Design the cylinder of a hand pump that hangs in a bottle neck of 25.4 mm bore. Heights are from the screw cap's rim, up positive.
- Cap: 28.1 mm hole from 12.3 to 13.5; turns freely and presses this piece onto a 35 mm gasket lying from 9.5 to 10.5.
- Piston: soft lip, 22.25 mm, travelling from −16 to −94.
- Guide bush: 22.75 mm plug, 5 long, under a 24.7 mm flange at 33.7.
- Collar: 26.85 mm bore from 13.9 up; internal thread 0.65 deep, pitch 3, 2.5 turns from 21.9; 24 ratchet notches, 27.9 across, up to 17.9.
- Stop insert: 20.9 mm rim standing at −114.5.
- Inlet ball: 8 mm glass, resting centre −132.8, lift 3.5.
- Dip tube: LDPE, 9 mm, 1 mm wall, top at −141.

Air from above the piston must reach the bottle. Loads: 2 bar inside, 80 N down on the insert. Oil and cleaner. 500,000 a year.

The lip decides the bore. It is 22 mm with only 0.1 mm of taper, so the lip stays 0.22 to 0.28 mm tight; 0.5° of draft would change the bore by 1.4 mm over the stroke. PP stands the fluids, and injection moulding with a long polished core gives the bore.

The outside is 24 mm, which clears the neck. At 2 bar the wall carries 0.2 × 11 / 0.975 = 2.3 MPa.

Two side jaws form the collar's thread, four ratchet lugs, the 35 mm flange and a 2 mm vent at 7, which is above the lip and below the gasket.

The floor has a 1.4 mm ledge for the insert. Under it a cone leads to an 11 mm valve room with a 45° seat round a 5.2 mm hole. Four ribs keep the ball over the seat, with 0.3 mm of play.

The socket grips the dip tube for 14 mm, 0.2 to 0.4 mm tight, with a small ring near its entry.

The part in FreeCAD (millimetres):

```python
"""Barrel."""

import FreeCAD as App
import Part
from FreeCAD import Vector
from math import cos, radians, sin, tan

blend = 0.3
draft_angle = 0.8
draft, pin_draft = tan(radians(draft_angle)), tan(radians(0.5))  # of the threaded wall and its thread, and of the dip tube's socket
play = 0.3
soft_grip = 0.3  # on the diameter: interference with the LDPE dip tube
crest_w, flank = 0.7, tan(radians(35))  # of the moulded threads
cap_h = 13.5
gasket_z = 9.5
gasket_t = 1
barrel_d, shoulder_z = 24, -115.5
valve_d, valve_z, seat_z = 13.5, -122.5, -133
socket_d, socket_z, socket_end_z = 12, -141, -159
bore_d, bore_taper = 22, 0.1  # the piston's lip follows no more draft than this
floor_z, ledge = -114.5, 1.4
flange_d, flange_t, flange_z = 35, 1.7, gasket_z + gasket_t
journal_d, top_d, mouth_d, mouth_z = 27.8, 24.7, 22.6, 33.7
vent_d, vent_z = 2, 7
valve_bore_d, inlet_d, inlet_ball_d = 11, 5.2, 8
guide_ribs = 4
seat_land = 0.7
thread_pitch, thread_depth, thread_z, thread_turns = 3, 0.7, 20, 3.5
lugs = 4
lug_d = 27.7
notches = 24
ratchet_h = 4
tube_d = 9
tube_wall = 1
tube_seat, ring = 14, 0.1  # the socket's tight length, and the ring that bites into the tube
inlet_seat_z = seat_z - (valve_bore_d - inlet_d) / 2

origin, z_axis = Vector(0, 0, 0), Vector(0, 0, 1)
seam_angle = 5  # keeps the seam of the turned faces off the ends of the thread and the steep faces of the lugs


def outline(*points):
    """A closed wire in the xz plane, from points (x, height) or (x, height, corner radius)."""
    corners = [Vector(p[0], 0, p[1]) for p in points]
    bends = []
    for i, corner in enumerate(corners):
        if len(points[i]) == 2:
            bends.append([corner])
            continue
        radius = points[i][2]
        back = (corners[i - 1] - corner).normalize()
        ahead = (corners[(i + 1) % len(corners)] - corner).normalize()
        half = back.getAngle(ahead) / 2
        middle = corner + (back + ahead).normalize() * (radius / sin(half) - radius)
        bends.append([corner + back * (radius / tan(half)), middle, corner + ahead * (radius / tan(half))])
    edges = []
    for before, bend in zip(bends[-1:] + bends[:-1], bends):
        edges.append(Part.makeLine(before[-1], bend[0]))
        if len(bend) == 3:
            edges.append(Part.Arc(*bend).toShape())
    return Part.Wire(edges)


def turned(*points):
    """A body of revolution about z, from points (diameter, height) or (diameter, height, corner radius)."""
    profile = outline(*[(p[0] / 2,) + p[1:] for p in points])
    return Part.Face(profile).revolve(origin, z_axis, 360).rotated(origin, z_axis, seam_angle)


def drafted(points, z, height, angle):
    """A prism that stands on a convex polygon at z and narrows upwards."""
    inset = height * tan(radians(angle))
    foot = [Vector(x, y, z) for x, y in points]
    head = []
    for before, corner, after in zip(foot[-1:] + foot[:-1], foot, foot[1:] + foot[:1]):
        back, ahead = (before - corner).normalize(), (after - corner).normalize()
        head.append(corner + (back + ahead) * (inset / sin(back.getAngle(ahead))) + Vector(0, 0, height))
    sides = [[foot[i - 1], foot[i], head[i], head[i - 1]] for i in range(len(foot))]
    faces = [Part.Face(Part.makePolygon(loop + loop[:1])) for loop in [foot[::-1], head] + sides]
    return Part.makeSolid(Part.makeShell(faces))


def coned(d, rise):
    """The diameter of a threaded wall, so much higher than where it is d."""
    return d - 2 * draft * rise


def ridge(root_d, crest_d, z, pitch, turns):
    """A right-hand thread with a round crest, rooted in the drafted wall that carries it; the diameters hold at its start."""
    # swept upside down from its narrow upper end, as the helix widens along its way
    rise = pitch * turns
    end_r = coned(root_d, rise) / 2
    foot_r, crest_r = end_r - 0.3, end_r + (crest_d - root_d) / 2
    foot_w = crest_w + 2 * (crest_r - foot_r) * flank
    # the helix is measured along the slope of the wall
    slope = cos(radians(draft_angle))
    path = Part.Wire(Part.makeHelix(pitch, rise / slope, end_r, draft_angle))
    section = outline((foot_r, -foot_w / 2), (crest_r, -crest_w / 2, 0.4), (crest_r, crest_w / 2, 0.4), (foot_r, foot_w / 2))
    thread = path.makePipeShell([section], True, True)
    thread = thread.rotated(origin, Vector(1, 0, 0), 180)
    thread = thread.rotated(origin, z_axis, (360 * turns / slope) % 360)
    return thread.translated(Vector(0, 0, z + rise))


def ratchet(root_d, crest_d, count, z):
    """The barrel's lugs: saw teeth, whose steep faces meet those of the collar's notches when the collar is turned back."""
    ramp = radians(360 / notches - 1)
    tooth = drafted([(root_d / 2, 0), (crest_d / 2, 0), (crest_d / 2, 0.4), (root_d / 2 * cos(ramp), root_d / 2 * sin(ramp))],
                    z, ratchet_h, draft_angle)
    return [tooth.rotated(origin, z_axis, i * 360 / count) for i in range(count)]


def ball_guides(ball_d, room_d, z, top):
    """Ribs that keep a ball over its seat; the liquid passes between them."""
    inner = (ball_d + play) / 2
    outer = inner + (room_d - ball_d) / 2 + 0.5
    rib = drafted([(inner, -0.5), (outer, -0.5), (outer, 0.5), (inner, 0.5)], z, top - z, 0.6)
    return [rib.rotated(origin, z_axis, 45 + i * 360 / guide_ribs) for i in range(guide_ribs)]


def barrel_rooms():
    """From above: mouth, bore, ledge, cone, valve room and 45 degree seat. From below: the dip tube's socket."""
    meet, ring_z = inlet_seat_z - seat_land, socket_z - tube_seat
    floor_d, entry_d = tube_d - soft_grip - pin_draft * tube_seat, tube_d - soft_grip + pin_draft * tube_seat
    upper = turned((0, mouth_z), (mouth_d + 0.6, mouth_z), (mouth_d, mouth_z - 0.6), (mouth_d - 0.4, cap_h), (bore_d + bore_taper / 2, flange_z),
                   (bore_d - bore_taper / 2, floor_z), (bore_d - 2 * ledge, floor_z), (valve_bore_d + 0.2, valve_z + 0.5), (valve_bore_d, seat_z),
                   (inlet_d, inlet_seat_z), (inlet_d, meet), (0, meet))
    lower = turned((0, meet), (tube_d - tube_wall - 0.2, meet, 0.8), (tube_d - tube_wall, socket_z), (floor_d, socket_z), (entry_d, ring_z + 0.6),
                   (entry_d - 2 * ring, ring_z + 0.3), (tube_d + 0.3, ring_z - 1), (tube_d + 0.5, socket_end_z), (0, socket_end_z))
    return upper.cut(ball_guides(inlet_ball_d, valve_bore_d, inlet_seat_z, valve_z)), lower


root_d = coned(top_d, thread_z - mouth_z)
upper_room, lower_room = barrel_rooms()
vent = Part.makeCylinder(vent_d / 2, barrel_d, Vector(0, 0, vent_z), Vector(0, -1, 0))

barrel = (
    turned((0, mouth_z), (top_d, mouth_z), (coned(top_d, cap_h - mouth_z), cap_h, blend), (journal_d, cap_h), (journal_d, flange_z + flange_t),
           (flange_d, flange_z + flange_t - 0.15), (flange_d, flange_z + 0.15), (barrel_d, flange_z), (barrel_d, shoulder_z, 2),
           (valve_d, valve_z, 2), (valve_d, seat_z), (socket_d, seat_z - 3), (socket_d, socket_end_z), (0, socket_end_z))
    .fuse(ridge(root_d, root_d + 2 * thread_depth, thread_z, thread_pitch, thread_turns))
    .fuse(ratchet(top_d, lug_d, lugs, cap_h))
    .cut(upper_room)
    .cut(lower_room)
    .cut(vent)
)

result = barrel
Part.show(result)
```
